- Main pressure hull of a small swimming robot, used in pools down to 5 m. Students must see the electronics inside. Five a year.
- Datum: mid-length. A cap closes each end, its seating face at ±167 mm over 1 mm of squeezed gasket.
- Each cap's plug is Ø78.8 mm and 15 mm long. It carries two O-rings of 2.5 mm cord on Ø75 mm groove floors, in grooves starting 4 and 9 mm from the seating face.
- A ring with an 84.6 mm bore, 8 mm long, sits flush on each end and takes the cap's screws.
- Sponge strips 12 mm wide, centred at ±150 mm, hold it in frames of 86.2 mm bore and press on it with 0.12 MPa.
- The equipment inside is Ø76 mm.
- Pressure: 0.05 MPa from outside, 0.07 MPa from inside.

Students must see in, so this is cast acrylic tube, Ø85 with a 77 mm bore. The bore passes the 76 mm equipment, and the outside fits the frames. It is sawn to 332 mm, which leaves the gasket its 1 mm at each end.

Stock tube is not round enough to seal on. Each end is bored to 79 mm, 17 mm deep. Over a 75 mm groove floor that leaves a 2 mm gap for 2.5 mm cord, a squeeze of 20%. The mouth opens to 80.4 mm over 2 mm, wider than the free O-ring at 80 mm, so the edge cannot shear it.

Outside, the last 8 mm is turned to 84.4 mm, which gives the ring an even 0.1 mm for cement.

The 3 mm wall at the seats carries 0.12 × 42.5/3 = 1.7 MPa from the sponge and about 1 MPa from inside pressure. Acrylic crazes where cement meets machining stress, so the tube is annealed after turning.

CAD program (build123d, mm):

```python
"""Middle tube."""

from build123d import *

MID_D, MID_BORE, MID_SEAT = 85, 77, 79
TUBE_END = 166  # half a tube's length
SEAT_DEPTH, SEAT_LEAD, SEAT_RUNOUT = 17, 0.7, 4  # O-ring seat in each tube end
FLANGE_T = 8
END_TURNED = 0.6


def half_section(points):
    """The face to revolve about Z, through points (radius, z)."""
    return Face(Wire.make_polygon([(r, 0, z) for r, z in points]))


d = MID_D
bore = MID_BORE
seat_d = MID_SEAT

turned = (d - END_TURNED) / 2
end = [(bore / 2, TUBE_END - SEAT_DEPTH - SEAT_RUNOUT), (seat_d / 2, TUBE_END - SEAT_DEPTH), (seat_d / 2, TUBE_END - 2), (seat_d / 2 + SEAT_LEAD, TUBE_END),
       (turned, TUBE_END), (turned, TUBE_END - FLANGE_T), (d / 2, TUBE_END - FLANGE_T)]
with BuildPart() as part:
    revolve(half_section(end + [(r, -z) for r, z in reversed(end)]), Axis.Z)

result = part.part
```
